- Guides one magnet at a time from a feeder to the work, where a punch presses it home.
- Magnet: 4 mm across, 3 mm thick. It drops in from above and must wait inside until the punch comes.
- Punch: 3.6 mm across, on the same axis.
- Feeder: a 6 mm H7 hole through a floor 6.8 mm thick. A shuttle slides on top of that floor, so nothing may stand above it.
- The tip must be 18 mm below the feeder's underside.
- A jammed magnet can pass the punch's full 295 N downward into the part.
- The magnet must not stick to it.
- Needed: 60 a year. Uncured glue is near the tip.

Magnets would cling to plain steel, so this is austenitic 303 stainless, turned from bar with its bore drilled in the same chucking.

The bore is 4.3 mm, 0.15 mm of play round the magnet, with a small flare at the top so that an edge does not catch. A groove 5.8 mm across and 1.1 mm wide, 4 mm above the tip, takes an O-ring of 3.8 x 1 mm. Its bore is smaller than the magnet, so it holds the magnet until the punch pushes it through.

The spigot has 0.03 mm of play for retaining compound and ends 0.1 mm below the shuttle's floor. A jam pulls on that bond: 295 / (π x 6 x 6.7) = 2.3 MPa, well within what such compounds hold. The 7.5 mm body forms the shoulder that sets the tip's height and leaves 0.85 mm of wall at the groove.

The model, in CadQuery:

```python
"""Nozzle."""

import cadquery as cq

MAGNET_BORE = 4.3
FEEDER_Z = (-281, -271)
CHANNEL = (12, 3.2)
NOZZLE_D, NOZZLE_SEAT, NOZZLE_MOUTH, NOZZLE_TIP = 7.5, 6, 0.3, -299
NOZZLE_RING_Z = 4
NOZZLE_GROOVE = (5.8, 1.1)

CHANNEL_FLOOR = FEEDER_Z[1] - CHANNEL[1]


def nozzle_profile():
    """z = 0 at its shoulder; the spigot has 0.03 of play in the feeder, for retaining compound."""
    spigot, r, top, tip = (NOZZLE_SEAT - 0.03) / 2, NOZZLE_D / 2, CHANNEL_FLOOR - FEEDER_Z[0] - 0.1, NOZZLE_TIP - FEEDER_Z[0]
    return [(spigot - 0.15, top), (spigot, top - 0.4), (spigot, 0), (r, 0), (r, tip + 1), (r - 0.5, tip)]


profile = nozzle_profile()
top, tip = profile[0][1], profile[-1][1]

groove = cq.Workplane("XY", origin=(0, 0, tip + NOZZLE_RING_Z)).cylinder(NOZZLE_GROOVE[1], NOZZLE_GROOVE[0] / 2)

nozzle = (
    cq.Workplane("XZ")
    .polyline([(MAGNET_BORE / 2, top - NOZZLE_MOUTH), (MAGNET_BORE / 2 + NOZZLE_MOUTH, top), *profile, (MAGNET_BORE / 2, tip)])
    .close()
    .revolve(360, (0, 0), (0, 1))
    .cut(groove)
)

result = nozzle
```
